The upper part of a servo's case mounts the servo, closes the gear room and stops the output. We need 200,000 a year. Datum: z = 0 at the servo's underside, x = 0 at mid-length.

- Middle case: joint at z = 15.5, outline 24.2 x 11.4 there, drafted from 24.4 x 11.6 at z = 5.0. Its lips, 0.9 high, enter a 22.2 x 9.8 opening centred at x = -0.2.
- Airframe: pocket 24.7 x 11.9, face at z = 15.5, 2 mm screws 29 apart.
- Output axis, x = 4.9: wheels of 9.8 up to z = 24.2, then a 5.0 journal, 60 N sideways. A lug, radius 3.3 to 4.8, top z = 25.4, is 57.6° wide and faces +x at neutral. Stop it at ±95° against 0.147 N m.
- Gear pin, x = -1.1: 1.0 mm, top z = 27.0, 25 N sideways. Wheels of 9.65 to z = 20.2, pinion 3.8 to z = 24.3.
- Motor pinion, x = -6.7, to z = 17.1.
- Case screws, 1 mm, from below: x = -10.85 and 10.45, y = ±4.45, tips z = 19.0.
- Horn: hub above z = 27.2, arm above z = 29.6.

The wheels decide the walls. Rooms of 10.3 mm diameter in an 11.6 mm case leave about 0.65 mm at the sides, so I mould it in PA6.

The journal runs in a 5.08 mm bore about 2 mm long, in a bush that hangs from the tower's roof. At 60 N the pressure is 60 / (5 x 2) = 6 MPa. Round the bush runs a track of 247.6°, which is 190° of travel plus the lug. Its flat ends are the stops, and carry about 25 MPa at stall.

The pin's upper end sits in a blind 1.02 mm socket under a cap that tops out at z = 28.1, 1.5 mm below the arm. Over the motor, where only the low pinion needs room, the roof slopes down.

The tabs are 1.0 mm thick with 2.6 mm holes, and 0.25 mm blends ease the corner at their roots. Four 0.8 mm pilots let the screws form their own threads. The core draws out downwards, so every room narrows upward or runs straight.

CAD program (build123d, mm):

```python
"""Top case."""

import math
from collections import namedtuple
from build123d import *

UP = (Align.CENTER, Align.CENTER, Align.MIN)
LENGTH, WIDTH, CORNER_R = 24.4, 11.6, 0.6
WALL, ROOF_T = 0.9, 0.6
DRAFT = 0.6
EDGE_R, FINE_R = 0.25, 0.15
COVER_SHORT = 0.4  # the servo's bottom cover ends this far short of the case at +x; the room and the screws are centred on that cover
TOP_SEAM = 15.5
SHOULDER_Z, SHOULDER_X, DECK_Z = 19.9, -6.0, 22.4
TOWER_D, BOSS_D, TOWER_Z = 12.2, 5.2, 26.2
RING_D, RING_NECK, RING_Z = 9.6, 3.2, 26.8
CAP_D, CAP_Z = 2.7, 28.1
TAB_SPAN, TAB_WIDTH, TAB_T = 33.2, 11.3, 1.0
TAB_HOLE, TAB_PITCH = 2.6, 29.0
Stage = namedtuple("Stage", "module pinion wheel centres way shift pinion_d wheel_d backlash")
STAGES = [
    Stage(0.2, 9, 47, 5.6, 0, 0.5, 2.38, 9.65, 0.06),
    Stage(0.25, 10, 38, 6.0, 0, 0.45, 3.2, 9.8, 0.06),
    Stage(0.3, 9, 30, 6.0, 180, 0.7, 3.63, 9.58, 0.05),
    Stage(0.35, 8, 25, 6.0, 0, 0.6, 3.8, 9.65, 0.04),
]
OUTPUT_X = 4.9
PIN_X = OUTPUT_X - STAGES[3].centres
TRAVEL, OVERTRAVEL = 90, 5  # each side of neutral
ROOM_L, ROOM_W, ROOM_X = LENGTH - COVER_SHORT - 2 * WALL, WIDTH - 2 * WALL, -COVER_SHORT / 2
GEAR_ROOM_D, PINION_ROOM_D = 10.3, 4.2
SEAT = 0.02
LEAD_IN = 0.3
INSIDE_R = 0.3
PIN_SPARE = 0.3  # over the end of the gear pin
SCREW_L = 18
SCREW_SEAT = 1.0
SCREW_INSET = 1.35
SCREW_PILOT = 0.8
POST_D, PILOT_SPARE = 2.7, 0.6
SCREWS = [(ROOM_X + i * ((LENGTH - COVER_SHORT) / 2 - SCREW_INSET), j * (WIDTH / 2 - SCREW_INSET)) for i in (-1, 1) for j in (-1, 1)]
PIN_D = 1.0
PIN_L = 14
PIN_Z = 13.0
THIRD_Z = (18.35, 20.2, 24.3)
STACK_PLAY = 0.15
JOURNAL_D = 5.0
JOURNAL_PLAY = 0.08
BUSH_D, BUSH_Z = 6.3, THIRD_Z[2] + STACK_PLAY
LUG_ARC = 4 * 360 / STAGES[3].wheel


def lean(height):
    """How far a drafted wall leans over that height."""
    return height * math.tan(math.radians(DRAFT))


def top_edges(part):
    return part.edges().group_by(Axis.Z)[-1]


def drafted_round(d, height, at, grow=-1):
    """A round boss or room that stands at a point and narrows upward (or widens, with grow=1)."""
    return Solid.make_cone(d / 2, d / 2 + grow * lean(height), height, Plane(at))


def drafted_block(length, width, radius, x, z, height):
    """A block that is widest at z and runs up, or down for a negative height."""
    with BuildPart() as block:
        with BuildSketch(Plane.XY.offset(z)):
            with Locations((x, 0)):
                RectangleRounded(length, width, radius)
        extrude(amount=abs(height), dir=(0, 0, math.copysign(1, height)), taper=DRAFT)
    return block.part


def lead_in(d, x, y, z, way, size=LEAD_IN):
    """The cone that opens the mouth of a hole at z; way is 1 for a hole that runs up from there."""
    return Solid.make_cone(d / 2 + size * 0.6, d / 2, size, Plane((x, y, z), z_dir=(0, 0, way)))


def sector(inner, outer, arc):
    """Part of a ring, even about +x."""
    with BuildSketch() as outline:
        with BuildLine():
            far = CenterArc((0, 0), outer, -arc / 2, arc)
            near = CenterArc((0, 0), inner, -arc / 2, arc)
            Line(near @ 0, far @ 0)
            Line(near @ 1, far @ 1)
        make_face()
    return outline.sketch


def case_room(z, height):
    """The room behind a seam at z, running up or down, less the screw posts."""
    way = math.copysign(1, height)
    with BuildPart() as room:
        add(drafted_block(ROOM_L, ROOM_W, 2 * INSIDE_R, ROOM_X, z, height))
        fillet(room.edges().group_by(Axis.Z)[-1 if height > 0 else 0], INSIDE_R)
        for x, y in SCREWS:
            add(Solid.make_cone(POST_D / 2, POST_D / 2 + lean(abs(height)), abs(height), Plane((x, y, z), z_dir=(0, 0, way))), mode=Mode.SUBTRACT)
    return room.part


def round_room(d, height, at):
    """The room for a gear, rounded at its roof."""
    with BuildPart() as room:
        add(drafted_round(d, height, at))
        fillet(top_edges(room), FINE_R)
    return room.part


SLOPE = math.degrees(math.atan2(DECK_Z - SHOULDER_Z, SHOULDER_X + LENGTH / 2))
SHOULDER = Plane(((SHOULDER_X - LENGTH / 2) / 2, 0, (SHOULDER_Z + DECK_Z) / 2)).rotated((0, -SLOPE, 0))


def above_shoulder(depth):
    """All that lies outside the sloped shoulder, from a depth under its face."""
    return Solid.make_box(LENGTH, LENGTH, LENGTH, SHOULDER.offset(-depth)).translate(-(SHOULDER.x_dir + SHOULDER.y_dir) * LENGTH / 2)


roof = TOWER_Z - ROOF_T
with BuildPart() as tower:
    add(drafted_round(TOWER_D, TOWER_Z - DECK_Z + WALL, (OUTPUT_X, 0, DECK_Z - WALL)))
    add(drafted_block(LENGTH, WIDTH, CORNER_R, 0, TOP_SEAM, TOWER_Z - TOP_SEAM), mode=Mode.INTERSECT)
    with BuildSketch(Plane(((OUTPUT_X + PIN_X) / 2, 0, DECK_Z - WALL))):
        SlotCenterToCenter(OUTPUT_X - PIN_X, BOSS_D)
    extrude(amount=TOWER_Z - DECK_Z + WALL, taper=DRAFT)
    fillet(top_edges(tower), EDGE_R)
with BuildPart() as ring:
    with BuildSketch(Plane.XY.offset(TOWER_Z)):
        with Locations((OUTPUT_X, 0)):
            Circle(RING_D / 2)
        with Locations(((OUTPUT_X + PIN_X) / 2, 0)):
            SlotCenterToCenter(OUTPUT_X - PIN_X, RING_NECK)
    extrude(amount=RING_Z - TOWER_Z)
    fillet(top_edges(ring), FINE_R)
with BuildPart() as tabs:
    with BuildSketch(Plane.XY.offset(TOP_SEAM)):
        RectangleRounded(TAB_SPAN, TAB_WIDTH, EDGE_R)
    extrude(amount=TAB_T)
    fillet(top_edges(tabs), FINE_R)
    with Locations((0, 0, TOP_SEAM + TAB_T)):
        with GridLocations(TAB_PITCH, 0, 2, 1):
            Hole(TAB_HOLE / 2)
    # Blends at the tabs' roots
    root_x, root_z = LENGTH / 2 - lean(TAB_T + EDGE_R), TOP_SEAM + TAB_T
    with BuildSketch(Plane.XZ):
        with Locations((0, root_z)):
            Rectangle(2 * (root_x + EDGE_R), EDGE_R, align=(Align.CENTER, Align.MIN))
        with Locations(*[(side * (root_x + EDGE_R), root_z + EDGE_R) for side in (-1, 1)]):
            Circle(EDGE_R, mode=Mode.SUBTRACT)
    extrude(amount=WIDTH / 2 - CORNER_R, both=True)
with BuildPart() as track:
    with BuildSketch(Plane((OUTPUT_X, 0, BUSH_Z))):
        add(sector(BUSH_D / 2, GEAR_ROOM_D / 2 - lean(BUSH_Z - TOP_SEAM), 2 * (TRAVEL + OVERTRAVEL) + LUG_ARC))
    extrude(amount=roof - BUSH_Z)
    fillet(top_edges(track), FINE_R)
with BuildPart() as room:
    add(case_room(TOP_SEAM, DECK_Z - WALL - TOP_SEAM))
    add(drafted_round(GEAR_ROOM_D, DECK_Z - WALL - TOP_SEAM, (PIN_X, 0, TOP_SEAM)))
    add(above_shoulder(WALL), mode=Mode.SUBTRACT)
    add(drafted_round(GEAR_ROOM_D, BUSH_Z - TOP_SEAM, (OUTPUT_X, 0, TOP_SEAM)))
    add(round_room(PINION_ROOM_D, BUSH_Z - DECK_Z + WALL, (PIN_X, 0, DECK_Z - WALL)))
    add(track.part)
with BuildPart() as case:
    add(drafted_block(LENGTH, WIDTH, CORNER_R, 0, TOP_SEAM, DECK_Z - TOP_SEAM))
    add(above_shoulder(0), mode=Mode.SUBTRACT)
    fillet([edge for edge in case.edges() if edge.center().Z > SHOULDER_Z - EDGE_R], EDGE_R)
    add(tower.part)
    add(ring.part)
    with Locations((PIN_X, 0, RING_Z)):
        Cylinder(CAP_D / 2, CAP_Z - RING_Z, align=UP)
    fillet(top_edges(case), FINE_R)
    add(tabs.part)
    add(room.part, mode=Mode.SUBTRACT)
    # Output bearing, socket of the gear pin and screw pilots
    with Locations((OUTPUT_X, 0, BUSH_Z)):
        Cylinder((JOURNAL_D + JOURNAL_PLAY) / 2, RING_Z - BUSH_Z, align=UP, mode=Mode.SUBTRACT)
    add(lead_in(JOURNAL_D + JOURNAL_PLAY, OUTPUT_X, 0, BUSH_Z, 1), mode=Mode.SUBTRACT)
    with Locations((PIN_X, 0, BUSH_Z)):
        Cylinder((PIN_D + SEAT) / 2, PIN_Z + PIN_L + PIN_SPARE - BUSH_Z, align=UP, mode=Mode.SUBTRACT)
    add(lead_in(PIN_D + SEAT, PIN_X, 0, BUSH_Z, 1), mode=Mode.SUBTRACT)
    for x, y in SCREWS:
        pilot_top = DECK_Z - WALL if x > SHOULDER_X else SCREW_SEAT + SCREW_L + PILOT_SPARE
        with Locations((x, y, TOP_SEAM)):
            Cylinder(SCREW_PILOT / 2, pilot_top - TOP_SEAM, align=UP, mode=Mode.SUBTRACT)
        add(lead_in(SCREW_PILOT, x, y, TOP_SEAM, 1), mode=Mode.SUBTRACT)

result = case.part
```
